Thirty times a year, a spraying robot's tank needs its floor and two side walls, which hold 50 L of diluted disinfectant 221 mm deep and are washed daily. From the front edge, the centre plane and the underside: the tank is 340 wide and 822 long, its flat roof rests on the walls at 223, a front plate closes 0 to 2, baffles start at 237 and 470, a bulkhead's rear face is at 694 and a rear frame starts at 819; two rails carry the floor from below, 140 to 146 from the centre. A drain neck with a 16 mm spigot enters the left wall at 52, 16 up, the room behind the bulkhead holds a pump and must drain on the level and on ramps, and bumps double the liquid's weight.

Leaks start at seams, so floor and walls are one sheet with two folds, and no weld runs along the two long lower edges.

The sheet is 2 mm 304, which welds tight and stands diluted hydrogen peroxide or quaternary ammonium. Chlorine bleach pits it and must not go into this tank. The largest floor bay is 235 mm between cross plates. Under 2.2 kPa it sees about 0.4 × 0.0022 × 235² / 2² = 12 MPa, or 24 with bumps. The bends have a 2.5 mm inside radius, so the cross plates can follow them closely.

The drain hole is 16.2 mm, an easy fit for the spigot before welding. Behind the bulkhead are four 14 mm holes at 705 and 805, 70 mm either side of the centre. One pair is close to each end of the room, so it also drains on a ramp.

A laser cuts the blank with all its holes, so a moved hole needs only a new file. The drain hole's edge lies only 3.4 mm from the bend, where folding can pull it oval, so the laser cuts it at 8 mm and it is opened to 16.2 mm after folding. After welding the skin is brushed, which also breaks the end edges by 0.3 mm.

The model, in FreeCAD:

```python
"""Tank tub. The front edge lies at x = -413, the centre plane at y = 0 and the underside at z = 325; the left wall is at -y."""

import FreeCAD as App
import Part
from FreeCAD import Vector

SIDES = (-1, 1)
EDGE_BREAK = 0.3  # on the cut end edges, by brushing
WELD_PLAY = 0.2
TANK_X, TANK_OUT, TANK_Z, SKIN, SKIN_R = (-413, 409), 170, (325, 550), 2, 2.5
ROOF_Z = TANK_Z[1]
DRAIN_X = -361
DRAIN_Z = 341
DRAIN_SPIGOT = 16
BAY_DRAINS, BAY_DRAIN_D = [(x, s * 70) for x in (292, 392) for s in SIDES], 14


def fold(shape, z, radius):
    """Rounds the lengthwise edges at height z."""
    edges = [e for e in shape.Edges if abs(e.CenterOfMass.z - z) < 1e-3 and e.BoundBox.XLength > 100]
    return shape.makeFillet(radius, edges)


TANK_IN = TANK_OUT - SKIN
TANK_CEILING = ROOF_Z - SKIN
FLOOR_TOP = TANK_Z[0] + SKIN

corners = [
    (-TANK_OUT, TANK_CEILING),
    (-TANK_OUT, TANK_Z[0]),
    (TANK_OUT, TANK_Z[0]),
    (TANK_OUT, TANK_CEILING),
    (TANK_IN, TANK_CEILING),
    (TANK_IN, FLOOR_TOP),
    (-TANK_IN, FLOOR_TOP),
    (-TANK_IN, TANK_CEILING),
]
points = [Vector(TANK_X[0], y, z) for y, z in corners]
section = Part.Face(Part.makePolygon(points + points[:1]))
tub = section.extrude(Vector(TANK_X[1] - TANK_X[0], 0, 0))
tub = fold(tub, TANK_Z[0], SKIN_R + SKIN)
tub = fold(tub, FLOOR_TOP, SKIN_R)

holes = [
    Part.makeCylinder(
        (DRAIN_SPIGOT + WELD_PLAY) / 2, SKIN, Vector(DRAIN_X, -TANK_OUT, DRAIN_Z), Vector(0, 1, 0)
    )
]
for x, y in BAY_DRAINS:
    holes.append(Part.makeCylinder(BAY_DRAIN_D / 2, 3 * SKIN, Vector(x, y, TANK_Z[0] - SKIN)))
tub = tub.cut(holes)

# both ends, along the floor and on up the walls
ends = [e for e in tub.Edges if abs(e.CenterOfMass.z - TANK_Z[0]) < 1e-3 and e.BoundBox.YLength > TANK_OUT]
tub = tub.makeChamfer(EDGE_BREAK, ends)

result = tub
Part.show(result)
```
